A worm in our window robot's pad drive is turned through a gear on its end; please design that gear. The worm's seat is 3.7 mm across, knurled and 6.6 mm long, with a 0.3 mm chamfer at the outer end. Take its inner end as zero. The bearing's housing stops at −0.8 mm, and the motor's screw heads begin at 7.1 mm. The brass pinion that drives it has 9 teeth, module 0.5, 20°, profile shift +0.35. It lies 17.25 mm from the worm's axis and covers 3.7 to 7.2 mm. The housing leaves a radius of 16 mm from 2.4 mm outward, but only 4.5 mm between there and the bearing. At 1,125 rpm the gear passes on 0.05 N m, or 0.09 when the pad jams. It runs in grease and should be quiet. We use 100,000 a year.

The centre distance asks for 60 teeth at module 0.5. With a shift of −0.35 to suit the pinion the tips are at 15.3 mm radius, inside the 16 mm room. Acetal runs quietly on brass in grease, and moulding gives finished teeth at this volume. I thin them for 0.12 mm of backlash, to allow for moulded housings.

The pinion reaches only the outer part of the seat, so the teeth, 3 mm wide, stand there, from 3.6 to 6.6 mm. That is a short hold for a press fit. A hub of 7.4 mm therefore runs back along the rest of the seat, and the bore grips over 6.0 mm, between its own 0.3 mm lead-in and the seat's 0.3 mm chamfer. It is 0.06 mm under the seat's diameter and bitten by its knurl.

A ring-shaped recess 1.2 mm deep in the outer face leaves a 1.8 mm web, nearer to the rim's 2.2 mm, so that the gear cools evenly and stays round. The 0.5 mm to the screw heads remains free.

The model, in CadQuery:

```python
"""Spur gear. Its teeth stand on z = 0, the hub hangs below. The inner end of the worm's seat is at z = -3.6, and +z points outward."""

import math
import cadquery as cq

DRAFT = 0.6  # degrees, on the hub
PRESSURE_ANGLE = 20
SPUR_M = 0.5
GEAR_TEETH = 60
SPUR_SHIFT = 0.35
GEAR_BACKLASH = 0.12
GEAR_SEAT_D = 3.7
PLASTIC_PRESS = 0.06
GEAR_HUB_X = 21.2
GEAR_X = 24.8
GEAR_W = 3


def polar(r, angle):
    return r * math.cos(math.radians(angle)), r * math.sin(math.radians(angle))


def turned(corners):
    return cq.Workplane("XZ").polyline(corners).close().revolve(360, (0, 0, 0), (0, 1, 0))


def lean(height, angle=DRAFT):
    return abs(height) * math.tan(math.radians(angle))


def post(d, root, tip, draft=DRAFT):
    """A drafted pin, d across at its tip."""
    return turned([(0, root), (d / 2 + lean(tip - root, draft), root), (d / 2, tip), (0, tip)])


def teeth(module, count, shift=0.0, backlash=0.0):
    """An involute gear's outline, with a tooth on +x."""
    involute = lambda a: math.tan(a) - a
    angle = math.radians(PRESSURE_ANGLE)
    pitch_r = module * count / 2
    base_r, tip_r, root_r = pitch_r * math.cos(angle), pitch_r + module * (1 + shift), pitch_r - module * (1.25 - shift)
    half = (math.pi / 2 + 2 * shift * math.tan(angle)) / count - backlash / (2 * pitch_r)
    mid_r = root_r + 0.45 * (tip_r - root_r)
    foot, mid, tip = [math.degrees(half + involute(angle) - involute(math.acos(base_r / r))) for r in (root_r, mid_r, tip_r)]
    step = 360 / count
    gear = cq.Workplane("XY").moveTo(*polar(root_r, -foot))
    for k in range(count):
        a = k * step
        if k:
            gear = gear.lineTo(*polar(root_r, a - foot))
        gear = (
            gear.threePointArc(polar(mid_r, a - mid), polar(tip_r, a - tip))
            .lineTo(*polar(tip_r, a + tip))
            .threePointArc(polar(mid_r, a + mid), polar(root_r, a + foot))
        )
    return gear.close()


hub = GEAR_X - GEAR_HUB_X
seat_d = GEAR_SEAT_D - PLASTIC_PRESS
groove = turned([(4, GEAR_W), (4.1, GEAR_W - 1.2), (11.9, GEAR_W - 1.2), (12, GEAR_W)])

result = (
    teeth(SPUR_M, GEAR_TEETH, -SPUR_SHIFT, GEAR_BACKLASH)
    .extrude(GEAR_W)
    .cut(groove)
    .union(post(7.4, 0, -hub))
    .faces("<Z")
    .workplane(origin=(0, 0, -hub))
    .cskHole(seat_d, seat_d + 2 * 0.3, 90)
)
```
